Pilots open this cover after every flight to change the battery of a ball-shaped quadcopter, often with cold hands. The craft also lands on it.

Requirements, measured from the centre of the 99 mm ball (x right, y forward, z up):
- Closes the body at z = -21.5. The mouth is 82 mm across, with flats at x = ±36.2 and y = ±38.2.
- A foam gasket round the mouth pushes it off with about 20 N.
- Held by two 3 mm pins with coned tips, which enter from left and right at y = 0, z = -15.3 and reach in to x = ±32.5.
- Clears the battery, 36 wide, 75 long and down to z = -27, with all its edges rounded to 3 mm, and its leads, which loop down to z = -43.
- Clears four carrier legs, 8 mm wide, at y = ±15.5 inside the side flats. Their lower ends are half round and reach down to z = -19.3.
- Doesn't carry the battery's weight.
- 300 a year, without tooling.

The leads' loop sets the depth: a floor 1.6 mm thick with its underside at z = -45 just clears it. Cutting the ball flat there gives a foot 41 mm across to stand on. With no tooling allowed, the cover is sintered in PA12.

A 3.4 mm spigot with 0.2 mm play centres it in the mouth. The spigot is cut away where the carrier's legs stand and over 38.4 mm at each end, where the battery would hit it.

Two tongues, 8 mm wide and 4.6 thick, rise inside the side flats to meet the pins. Their holes are 3.4 mm and lie 0.2 mm below the pins' axes, so the top of each hole rests on its pin exactly when the seam is shut. The play can't open the gasket.

Two rounded grips, 10 mm wide and standing out 4.2 mm, give fingers something to pull.

The part in CadQuery (millimetres):

```python
"""Belly cover."""

import math
import cadquery as cq

ARM = 97.5  # centre to motor axis
ARM_ANGLES = (135, 45, 315, 225)  # front left, front right, rear right, rear left
BALL_R = 49.5
BELLY = 45  # the flat that it stands on
WALL, WAIST_WALL = 1.6, 2.8  # thickest where an arm is slimmest, and at rims, seats and bosses
POD_R = 17.2
ARM_ROOT = 36  # where an arm's skin meets the ball's
ARM_SECTIONS = 36
ARM_SIDE = (40, 72, 11, 90, POD_R)
ARM_TOP = (41, 73, 11, 91, 20)
ARM_KEEL = (38, 75, 15.5, 91, 21)
HATCH_Z = -21.5
MOUTH_R, MOUTH_FLAT = 41, 36.2
HATCH_END = 38.2  # the flats fore and aft
FIT, LEAD_IN = 0.2, 0.5  # play on each side at a printed face, and the chamfer that finds it
RIM, SPIGOT, SPIGOT_WALL = 1.4, 3.4, 1.2
FLANK_Y, FLANK_Z = 15.5, 15.3  # flank screws, above and below the equator
LUG_W, LUG_T = 8, 4.6
LUG_FACE = MOUTH_FLAT - FIT
KNOB_PIN = 3
GRIP_DROP, GRIP_W, GRIP_H, GRIP_OUT = 41, 10, 5.5, 4.2  # finger grips of the belly cover; degrees below the equator
M3_HOLE = 3.4
BAY_W = 38.4
SIDES = (1, -1)


def arm_outline(s, line, wall):
    """Half size of an arm at s from the centre: along the ball, through the waist, then round the pod."""
    root, neck, waist, pod, bulge = line
    ball_r, pod_r = BALL_R - wall, POD_R - wall
    root, pod, waist, bulge = root * ball_r / BALL_R, ARM - (ARM - pod) * pod_r / POD_R, waist - wall * WAIST_WALL / WALL, bulge - wall
    ball = lambda x: math.sqrt(ball_r**2 - x**2)
    egg = lambda x: bulge * math.sqrt(1 - ((x - ARM) / pod_r) ** 2)
    if s <= root:
        return ball(s)
    if s >= pod:
        return egg(s)
    if s < neck:
        end, high, slope = root, ball(root), -root / ball(root)
    else:
        end, high, slope = pod, egg(pod), (ARM - pod) * (bulge / pod_r) ** 2 / egg(pod)
    t = (s - neck) / (end - neck)
    return waist + (high - waist) * t * t * (3 - 2 * t) + slope * (end - neck) * t * t * (t - 1)


def arm_stations(wall):
    """Sections at even steps along the skin; the first ones lie on the ball, so that the arm leaves it smoothly."""
    ball_r = BALL_R - wall
    first, last = ARM_ROOT * ball_r / BALL_R, ARM + POD_R - wall - 0.03
    fine = [first + (last - first) * math.sin(k * math.pi / 2000) for k in range(1001)]
    line = [(s, arm_outline(s, ARM_SIDE, wall)) for s in fine]
    run = [0]
    for a, b in zip(line, line[1:]):
        run.append(run[-1] + math.dist(a, b))
    step = run[-1] / ARM_SECTIONS
    lead = [ball_r * math.cos(math.acos(first / ball_r) + k * step / ball_r) for k in range(7, 0, -1)]
    return lead + [max(s for s, r in zip(fine, run) if r <= k * step + 1e-9) for k in range(ARM_SECTIONS + 1)]


def arm_section(s, wall):
    side, top, keel = (arm_outline(s, line, wall) for line in (ARM_SIDE, ARM_TOP, ARM_KEEL))
    centre, along, across = cq.Vector(s, 0, 0), cq.Vector(1, 0, 0), cq.Vector(0, 1, 0)
    return cq.Wire.assembleEdges(
        [
            cq.Edge.makeEllipse(side, top, centre, along, across, 0, 180),
            cq.Edge.makeEllipse(side, keel, centre, along, across, 180, 360),
        ]
    )


def ball_with_arms(wall):
    """The ball and its four arms as one smooth solid, wall inside the skin."""
    root = ARM_ROOT * (BALL_R - wall) / BALL_R
    loft = cq.Solid.makeLoft([arm_section(s, wall) for s in arm_stations(wall)])
    arm = cq.Workplane(obj=loft).intersect(
        cq.Workplane("YZ", origin=(root, 0, 0)).rect(4 * BALL_R, 4 * BALL_R).extrude(2 * ARM)
    )
    ball = (
        cq.Workplane()
        .sphere(BALL_R - wall)
        .intersect(cq.Workplane().box(2 * root, 2 * root, 3 * BALL_R).rotate((0, 0, 0), (0, 0, 1), 45))
    )
    skin = arm.faces("not <X").vals()
    arms = [face.moved(cq.Location((0, 0, 0), (0, 0, 1), a)) for a in ARM_ANGLES for face in skin]
    shell = cq.Shell.makeShell([*ball.faces("%SPHERE").vals(), *arms])
    return cq.Workplane(obj=cq.Solid.makeSolid(shell))


def mouth(end, grow=0.0):
    """Outline of an opening in the ball: a circle with a flat on each flank, and one at end fore and aft."""
    return cq.Sketch().circle(MOUTH_R + grow).rect(2 * (MOUTH_FLAT + grow), 2 * (end + grow), mode="i")


def upright(sketch, start, end):
    return cq.Workplane(origin=(0, 0, start)).placeSketch(sketch).extrude(end - start)


def hull():
    """The closed wall below the hatch line, with its rim still solid."""
    slab = cq.Sketch().rect(4 * BALL_R, 4 * BALL_R)
    skin = ball_with_arms(0).intersect(upright(slab, -BELLY, HATCH_Z))
    room = ball_with_arms(WALL).intersect(upright(slab, WALL - BELLY, HATCH_Z - RIM))
    return skin.cut(room)


def lug(reach):
    """A tongue inside the right flank; it runs reach down to its cover."""
    return (
        cq.Workplane("YZ", origin=(LUG_FACE - LUG_T, 0, -FLANK_Z))
        .moveTo(-LUG_W / 2, -reach)
        .lineTo(-LUG_W / 2, 0)
        .threePointArc((0, LUG_W / 2), (LUG_W / 2, 0))
        .lineTo(LUG_W / 2, -reach)
        .close()
        .extrude(LUG_T)
        .cut(  # lead-in
            cq.Workplane()
            .box(2 * LEAD_IN, LUG_W, 2 * LEAD_IN)
            .rotate((0, 0, 0), (0, 1, 0), 45)
            .translate((LUG_FACE, 0, LUG_W / 2 - FLANK_Z))
        )
        .intersect(cq.Workplane().sphere(BALL_R - WALL / 2))
    )


def finger_grip():
    foot = (
        cq.Workplane(origin=(0, 0, -1))
        .rect(GRIP_H + 2, GRIP_W + 2)
        .extrude(1 + GRIP_OUT / 2)
        .edges("|Z")
        .fillet(2)
    )
    head = (
        cq.Workplane(origin=(0, 0, GRIP_OUT / 2))
        .rect(GRIP_H, GRIP_W)
        .extrude(GRIP_OUT / 2)
        .edges("|Z")
        .fillet(2)
        .faces(">Z")
        .edges()
        .fillet(1)
    )
    return foot.union(head)


cover = hull()

# spigot, from the cover to its chamfered tip
spigot = upright(mouth(HATCH_END, -FIT), HATCH_Z, HATCH_Z + SPIGOT).faces(">Z").edges().chamfer(LEAD_IN)
cover = cover.union(spigot).cut(upright(mouth(HATCH_END, -FIT - SPIGOT_WALL), HATCH_Z - RIM, HATCH_Z + SPIGOT))

# the spigot passes under the carrier's legs
cover = cover.cut(
    cq.Workplane("YZ")
    .pushPoints([(i * FLANK_Y, -FLANK_Z) for i in SIDES])
    .circle(LUG_W / 2 + 2 * FIT)
    .extrude(LUG_FACE + 1, both=True)
)

# tongues for the side fittings
tongue = lug(BALL_R / 2)
cover = cover.union(tongue).union(tongue.rotate((0, 0, 0), (0, 0, 1), 180))

# the rim and the spigot give way to the battery's ends
bay = mouth(HATCH_END).rect(BAY_W, 2 * BALL_R, mode="i")
cover = cover.cut(upright(bay, HATCH_Z - RIM, HATCH_Z + SPIGOT))

# set low by its play: the cover hangs shut on the pins
cover = cover.cut(
    cq.Workplane("YZ")
    .center(0, -FLANK_Z - (M3_HOLE - KNOB_PIN) / 2)
    .circle(M3_HOLE / 2)
    .extrude(LUG_FACE + 1, both=True)
)

grip = finger_grip().translate((0, 0, BALL_R)).rotate((0, 0, 0), (0, 1, 0), 90 + GRIP_DROP)
cover = cover.union(grip).union(grip.rotate((0, 0, 0), (0, 0, 1), 180))

result = cover
```
